- Carries and seals a 15.94 mm stainless shaft where it passes the front wall of an outdoor box.
- Datum: the outer face of a welded boss, 50 mm in diameter with a 24 mm bore. The wall's inside lies 13 mm behind it.
- The boss has three M4 threads on a 20 mm radius, at 30°, 150° and 270°, and an O-ring 28 × 1.5 in its face.
- The shaft is located by a chassis inside, and may stand up to 1.25 mm off the boss's axis in any direction.
- A lip seal 16 × 22 × 4 goes in from outside and may stand 1 mm proud.
- At one place a 22 mm sleeve on the shaft must find a stop level with the wall's inside.
- Load: up to 460 N sideways, with part turns only.
- 3,600 a year.

The shaft's position is given from inside and the hole's from a weldment, so the bush has to give way between them. Its spigot is 21.5 mm in a 24 mm bore, and its screw holes are 6.5 mm for M4. Both allow the same 1.25 mm. The flange slides on the O-ring until the shaft has centred it, and is then screwed down under thick washers.

Free-cutting brass runs well on stainless and turns quickly from bar. The bore is 16 mm and 15 mm long, so 460 N presses 460/(16 × 15) = 1.9 N/mm².

The seal's seat, 22 mm wide and 3 mm deep, is wider than the spigot, so it lies wholly in the 5 mm flange. That flange is 52 mm across and covers the boss. The spigot is 13 mm long and ends level with the wall's inside, where the sleeve finds its stop.

The model, in OpenSCAD:

```openscad
// Shaft bush. It floats on the boss's face, and is screwed down where the shaft from the chassis has put it.

$fn = 96;

LEAD_IN = 0.5;
WALL = 3;
SHAFT_D = 16;
BOSS_L = 10;
BOSS_BORE = 24;
BUSH_FLANGE_D = 52;
BUSH_FLANGE_T = 5;
BUSH_THREAD = 4;
BUSH_FLOAT = 1.25;  // a bush finds its shaft by so much each way, before its screws are tightened
BUSH_D = BOSS_BORE - 2 * BUSH_FLOAT;
BUSH_HOLE_D = BUSH_THREAD + 2 * BUSH_FLOAT;
BUSH_SCREWS = [for (angle = [30, 150, 270]) polar(20, angle)];
SEAL_D = 22;
SEAL_W = 4;
SEAL_PROUD = 1;

eps = 0.01;

function polar(radius, angle) = [radius * cos(angle), radius * sin(angle)];

// Spigot and flange, chamfered at both ends.
module body() {
    start = -BOSS_L - WALL;
    rotate_extrude()
        polygon([
            [0, start],
            [BUSH_D / 2 - LEAD_IN, start],
            [BUSH_D / 2, start + LEAD_IN],
            [BUSH_D / 2, 0],
            [BUSH_FLANGE_D / 2, 0],
            [BUSH_FLANGE_D / 2, BUSH_FLANGE_T - LEAD_IN],
            [BUSH_FLANGE_D / 2 - LEAD_IN, BUSH_FLANGE_T],
            [0, BUSH_FLANGE_T]
        ]);
}

module bush() {
    difference() {
        body();

        // shaft bore
        translate([0, 0, -BOSS_L - WALL - eps])
            cylinder(d = SHAFT_D, h = BOSS_L + WALL + BUSH_FLANGE_T + 2 * eps);

        // seat of a lip seal 16 x 22 x 4
        translate([0, 0, BUSH_FLANGE_T - (SEAL_W - SEAL_PROUD)])
            cylinder(d = SEAL_D, h = SEAL_W - SEAL_PROUD + eps);

        // screw holes
        for (p = BUSH_SCREWS)
            translate([p[0], p[1], -eps])
                cylinder(d = BUSH_HOLE_D, h = BUSH_FLANGE_T + 2 * eps);
    }
}

bush();
```
